A pair of these carries the brush deck of a floor scrubber. Each holds one side of two parallel links and of the actuator that lifts them.

Take x forward from the link pivots and z up from the top of the 4 mm frame pan. The links turn on 12 mm pins at (0, −36) and (0, 54). The actuator hangs on a 12 mm pin at (99, 268), midway between the pair, and pulls it down with up to 750 N. The pair's outer faces are 160 mm apart.

The pan may be slotted. Under it, the front web of the axle beam stands at x −48, from z −4 to −96, and can be welded to. A tank hangs 288 mm over the pan.

The place is wet. We build 400 a year.

One link pivot lies under the pan and one over it, so a single plate passes through a slot and holds all three pins. Their spacing then comes from one cutting program and not from welding.

It is 5 mm S235, laser-cut, with the 12.3 mm pin holes drilled out from pilots of the same cut, and powder coated with the frame. A shoulder at x 22 to 42 rests on the pan and sets the height. The rear edge runs down to z −82 along the axle beam's web, which gives a long weld below the pan as well as the one around the slot.

Each plate takes half the pull, 375 N, about 65 mm ahead of the upper of its two 32 mm lightening holes: 24 N m. There it is 60 mm wide across its lean, less the hole, which makes about 9 MPa. The head leans forward to the actuator's pin and ends at z 284, under the tank.

The part in FreeCAD (millimetres):

```python
"""Lift tower, drawn flat: x runs forward from the link pivots, y up from the pan's top.

BELLY_Z and LINK_ZS are heights over the floor, and LINK_X is counted from the drive axle.
"""

import math
import FreeCAD as App
import Part
from FreeCAD import Vector

UP = Vector(0, 0, 1)
BELLY_Z = 226
AXLE_BEAM_WIDTH = 104
PIN_HOLE = 12.3
LINK_X = 100
LINK_ZS = (190, 280)
LINK_LENGTH = 200
LINK_DROOP = 7
TOWER_T = 5
DECK_REACH = 226  # the deck actuator's length as it takes up the load


def polar(r, degrees, about=(0, 0)):
    return about[0] + r * math.cos(math.radians(degrees)), about[1] + r * math.sin(math.radians(degrees))


def outline(*corners):
    """A face through corners (x, y) or (x, y, radius)."""
    points = [Vector(c[0], c[1], 0) for c in corners]
    bends = []
    for i, corner in enumerate(corners):
        point = points[i]
        if len(corner) > 2:
            radius = corner[2]
            back = (points[i - 1] - point).normalize()
            ahead = (points[(i + 1) % len(points)] - point).normalize()
            half = back.getAngle(ahead) / 2
            reach = radius / math.tan(half)
            middle = point + (back + ahead).normalize() * (radius / math.sin(half) - radius)
            bends.append((point + back * reach, middle, point + ahead * reach))
        else:
            bends.append((point,))
    edges = []
    for i, bend in enumerate(bends):
        edges.append(Part.LineSegment(bends[i - 1][-1], bend[0]).toShape())
        if len(bend) > 1:
            edges.append(Part.Arc(*bend).toShape())
    return Part.Face(Part.Wire(edges))


def holes(d, points, z0=-300, z1=300):
    """Holes along z."""
    return [Part.makeCylinder(d / 2, z1 - z0, Vector(x, y, z0)) for x, y in points]


DECK_ROD_PIN = polar(LINK_LENGTH / 2, -LINK_DROOP, (LINK_X, LINK_ZS[1]))
TOWER_PIN = (DECK_ROD_PIN[0], DECK_ROD_PIN[1] + DECK_REACH)
TOWER_HEEL = AXLE_BEAM_WIDTH / 2 - LINK_X

x, z = TOWER_PIN[0] - LINK_X, TOWER_PIN[1] - BELLY_Z
tower = outline((TOWER_HEEL, -82), (-40, -82, 4), (-22, -54, 12), (22, -54, 12), (22, 0), (42, 0), (42, 105, 20), (x + 18, z - 20, 10), (x + 18, z + 16, 14), (x - 22, z + 16, 14), (-38, 95, 30), (TOWER_HEEL, 0)).extrude(UP * TOWER_T)
tower = tower.cut(holes(PIN_HOLE, [(x, z), *[(0, link - BELLY_Z) for link in LINK_ZS]]))
tower = tower.cut(holes(32, [(8, 110), (34, 158)]))

result = tower
Part.show(result)
```
